Design the key with which the owner starts a litter box's cleaning cycle. Heights are above the circuit board, on the key's axis. A 6 x 6 mm switch on the board ends at 5.0, moves by 0.25 and needs 1.6 N. A carrier plate lies from 4 to 6, with a 14.7 mm hole and a notch 2.4 wide at its lower edge, which reaches 8.4 from the axis. The outer skin crosses the axis at 18.2, faces 29° upward and 1° to the side, and has a hole of 14.6 mm at its narrowest. The key goes in from behind, before the board. It will be pushed hard at times and wiped with cleaner. 30,000 a year.

The skin's slope rules the shape: the key's face must lie in it, so the key must never turn. It is a round ABS cup, 14 mm across at the face, which is cut at the skin's angle and has its edge rounded by 0.7. A small key, 2 wide, runs in the carrier's notch and keeps it upright.

A flange of 16.8 behind the carrier stops it from falling out to the front, so it needs no fastening. From the middle of the face a 2.4 mm pin reaches down to 6.2. A rubber disc glued to its end, 2.4 across, 1 thick with its glue and of 70 Shore A, reaches on to 5.2. That leaves 0.2 of play, so the switch isn't held pressed by tolerances.

The flange's lower edge stands 0.65 above the board. The switch is at its end after 0.5: the play, its own 0.25, and 0.05 by which the disc, at about 35 N/mm, gives under 1.6 N. If a hard push squeezes the disc by another 0.15, the flange lands on the board, at about 7 N, and takes the rest. With a plain pin down to 5.2 that would come too late: under 100 N such a pin, 5 mm² by 11.4 long, shortens by 0.1 and the face bends by about as much, so the switch would bear some 100 N first, and its kind commonly stands 30 to 50. Above the flange the walls are 1.5, which keeps sinks small at the sides. The pin is 2.6 across at its root, nearly twice the face's wall, so a shallow sink will show in the middle of the face; a fine grain on the face hides most of it. The mould needs no slide. The pin's top lies at 17.35, within the sloping face all round; at 17.2 it would miss the roof by up to 0.09 on its lower side, and leave a nick which the core can't draw out of.

The model, in CadQuery, is the moulded key without its disc:

```python
"""Clean button. The z axis is the key's axis and runs outward, y runs upward; z = 0 lies 25 above the circuit board, so the board is at -25."""

import math
import cadquery as cq

DRAFT, FINE_DRAFT = 1, 0.6  # degrees: the small key; the cup, its flange and its pin
BUTTON_D = 14
UPPER_AT = (24, 13, -6.8)
UPPER_TILT = (29, 1)
CARRIER_Z, CARRIER_T, PANEL_BOARD_Z = -19, 2, -25
TACT_H, TACT_TRAVEL, TACT_PLAY, TACT_SPARE = 5, 0.25, 0.2, 0.2
DISC_T = 1  # the rubber disc glued to the pin's end, which isn't drawn
CUP_WALL = 1.5


def tan(angle):
    return math.tan(math.radians(angle))


def peg(d, root, tip, draft=FINE_DRAFT):
    """A drafted round post along z, d across at its tip."""
    length = abs(tip - root)
    cone = cq.Solid.makeCone(
        d / 2 + length * tan(draft), d / 2, length,
        cq.Vector(0, 0, root), cq.Vector(0, 0, tip - root),
    )
    return cq.Workplane(obj=cone)


def slanted_cup(d, at, tilt, foot, wall):
    """A drafted round body from foot up to a face that lies in the shell's skin; with wall, the room in it."""
    skin = (
        cq.Location((0, 0, at[2] - wall * 1.1))
        * cq.Location((0, 0, 0), (1, 0, 0), -tilt[0])
        * cq.Location((0, 0, 0), (0, 1, 0), tilt[1])
    )
    above = cq.Workplane(cq.Plane(skin)).box(60, 60, 30, centered=(True, True, False))
    body = peg(d - 2 * wall - 16 * tan(FINE_DRAFT), foot - bool(wall), at[2] + 8).cut(above)
    if not wall:
        body = body.faces(">Z").edges().fillet(0.7)
    return body


def panel_cup(d, at, tilt, foot, wall=CUP_WALL):
    """With a flange behind the carrier and a key in its notch."""
    key_root = CARRIER_Z - CARRIER_T - 0.2
    key = (
        cq.Workplane("XY", origin=(0, -d / 2, key_root))
        .rect(2, 2.4)
        .extrude(CARRIER_Z - key_root, taper=DRAFT)
    )
    return (
        slanted_cup(d, at, tilt, foot, 0)
        .union(peg(d + 2.8, foot, CARRIER_Z - CARRIER_T))
        .union(key)
        .cut(slanted_cup(d, at, tilt, foot, wall))
    )


at = UPPER_AT
tilt = UPPER_TILT

cup = panel_cup(BUTTON_D, at, tilt, PANEL_BOARD_Z + TACT_PLAY + TACT_TRAVEL + TACT_SPARE)  # its flange stops on the board
pin = peg(2.4, at[2] - 0.85, PANEL_BOARD_Z + TACT_H + TACT_PLAY + DISC_T)  # pin over the switch and its disc; its top ends within the sloping face

result = cup.union(pin)
```
